A hydraulic motor hangs under a plate at the tip of each drone arm, held by four M12 × 40 bolts on an 80 mm square. The two bolts on the arm's side come down where no spanner can reach, and something under the motor's flange has to take their threads.

With the motor's axis as datum, those bolts stand 40 mm inward and 40 mm to each side. Plate and flange together are 24 mm thick. Below the flange, the motor's casting reaches 44 mm from the axis. In fast flight the rotor tilts the motor with 500 N m, which pulls up to 4.4 kN on one bolt besides its preload, when the tilt is toward a corner of the square. There is vibration, rain and some oil. The yearly need is 240.

Two loose nuts would turn with their bolts. One plate with both threads can't, because each bolt stops it turning about the other.

It is S355, 12 mm thick, so an M12 thread has a full diameter of engagement, nearly seven turns. The bolt's 40 mm reaches through the 24 mm above it and 4 mm out below. Aluminium would be lighter, but its threads would need more depth for the same preload.

The blank is 104 × 29 mm, with an arc of 47 mm radius about the motor's axis cut from its inner side. That clears the casting by 3 mm and leaves 11 mm of steel to join the two ends. The tightest land, between thread and arc, is 3.6 mm. The laser cuts the outline, and both holes are drilled and tapped in a jig, so that their pitch suits the flange. Zinc plating keeps rust away. The plain threads don't lock by themselves, so against vibration both bolts go in clean of oil, with medium threadlocker.

CAD program (build123d, mm):

```python
"""Nut plate."""

import math
from functools import cache
from build123d import *

ABOVE, BELOW = (Align.CENTER, Align.CENTER, Align.MIN), (Align.CENTER, Align.CENTER, Align.MAX)


def tan(angle):
    return math.tan(math.radians(angle))


def grid(xs, ys, z=0):
    return [Pos(x, y, z) for x in xs for y in ys]


def pair(size):
    return (-size, size)


def lifted(places, height):
    return [place * Pos(0, 0, height) for place in places]


def behind(places, depth):
    """The same places on the far face of what is so thick."""
    return [place * Pos(0, 0, -depth) * Rot(180, 0, 0) for place in places]


def mirrored(half):
    """A whole outline from its half on the side of +y."""
    return [*half, *((x, -y) for x, y in reversed(half) if y)]


def holes(places, d, depth, point=False):
    """Holes down from each place; a blind one ends in the drill's point."""
    with Locations(*places):
        Cylinder(d / 2, depth, align=BELOW, mode=Mode.SUBTRACT)
    if point:
        with Locations(*behind(places, depth)):
            Cone(d / 2, 0, d / 2 / tan(59), align=ABOVE, mode=Mode.SUBTRACT)


MOTOR_SQUARE = 80
MOTOR_BOLTS = grid(pair(MOTOR_SQUARE / 2), pair(MOTOR_SQUARE / 2))
NUT_PLATE_T, NUT_PLATE_X, NUT_PLATE_HALF, NUT_PLATE_R = 12, (-58, -29), 52, 47


@cache
def make_nut_plate():
    """Lies under the motor's flange and takes the two inboard bolts, where no spanner reaches."""
    with BuildPart() as plate:
        with BuildSketch() as plan:
            Polygon(*mirrored([(x, NUT_PLATE_HALF) for x in NUT_PLATE_X[::-1]]), align=None)
            Circle(NUT_PLATE_R, mode=Mode.SUBTRACT)
            fillet(plan.vertices(), 3)
        extrude(amount=NUT_PLATE_T)
        holes(lifted(MOTOR_BOLTS[:2], NUT_PLATE_T), 12, NUT_PLATE_T)
    return plate.part


result = make_nut_plate()
```
